We need the bosses that hold the upper pins of the two lift cylinders. Each 20 mm pin runs across the machine through two upright 8 mm steel plates whose facing sides are 56 mm apart. One boss is welded into each plate, and the cylinder's eye, 25 mm wide, hangs midway between them. The eye should have no more than about 0.5 mm of side play at each end.

A cylinder pushes with up to 17.6 kN, shared by its two bosses. The pin must not turn: a 6 mm spring pin, 30 mm long, will lock it in the boss on the inner plate. I want one part for all four places. You may choose the holes in the plates. It works outdoors in wet chips. 600 a year.

The boss has two jobs: spread 8.8 kN over more pin than an 8 mm plate offers, and place the eye. It is turned from S355, which welds to the plates.

A 28 mm spigot, 8 mm long, fills the plate's thickness and centres the boss for welding. Outside the plate it steps up to 36 mm for 15 mm, so two bosses leave 56 − 30 = 26 mm for the 25 mm eye. The 20 mm bore is 23 mm long, and the pressure is 8,800 / (20 × 23) = 19 MPa. It is reamed in line with its partner after welding.

The 6 mm cross hole lies in the middle of the 15 mm collar. The 30 mm spring pin ends 3 mm below the surface on both sides. The hole stays empty in the outer bosses; that is the price of one part for all.

The part in build123d (millimetres):

```python
"""Ram boss."""

from build123d import *

FWD = (1, 0, 0)
LEFT = (0, 1, 0)
UP = (0, 0, 1)
EYE_BUSH = (20, 23, 25)
TUB = 188
SIDE_T = 8
TUB_OUT = TUB + SIDE_T
RAM_PIN = EYE_BUSH[0]
RAM_BOSS_L = 15
LOCK_PIN = 6


def at(point, way=UP, x=None):
    """A place whose z points along way."""
    return Location(Plane(point, x or (LEFT if abs(Vector(way).X) > 0.9 else FWD), way))


def outline(*points):
    """A polygon; a third number rounds that corner."""
    with BuildSketch() as flat:
        Polygon(*[p[:2] for p in points], align=None)
        for x, y, r in (p for p in points if len(p) > 2):
            fillet(flat.vertices().sort_by_distance((x, y, 0))[0], r)
    return flat.sketch


def turned(*points):
    """The section of a round piece, from (diameter, z); a third number chamfers that corner."""
    spots, corners = [Vector(p[0] / 2, p[1]) for p in points], []
    for k, (p, here) in enumerate(zip(points, spots)):
        ends = (spots[k - 1], spots[(k + 1) % len(spots)])
        corners += [here + (end - here).normalized() * p[2] for end in ends] if len(p) > 2 else [here]
    return Plane.XZ * outline(*[(c.X, c.Y) for c in corners])


def bore(d, depth, places):
    """Flat holes in the part that is open, down from each place."""
    with Locations(*places):
        Cylinder(d / 2, depth, align=(Align.CENTER, Align.CENTER, Align.MAX), mode=Mode.SUBTRACT)


TOP_LOCK_Y = TUB_OUT + RAM_BOSS_L / 2

with BuildPart() as eye:
    revolve(turned((RAM_PIN, -SIDE_T, 0.5), (28, -SIDE_T, 0.5), (28, 0), (36, 0), (36, RAM_BOSS_L, 1), (RAM_PIN, RAM_BOSS_L, 0.5)), Axis.Z)
    bore(LOCK_PIN, 36, [at((18, 0, TOP_LOCK_Y - TUB_OUT), FWD)])

result = eye.part
```
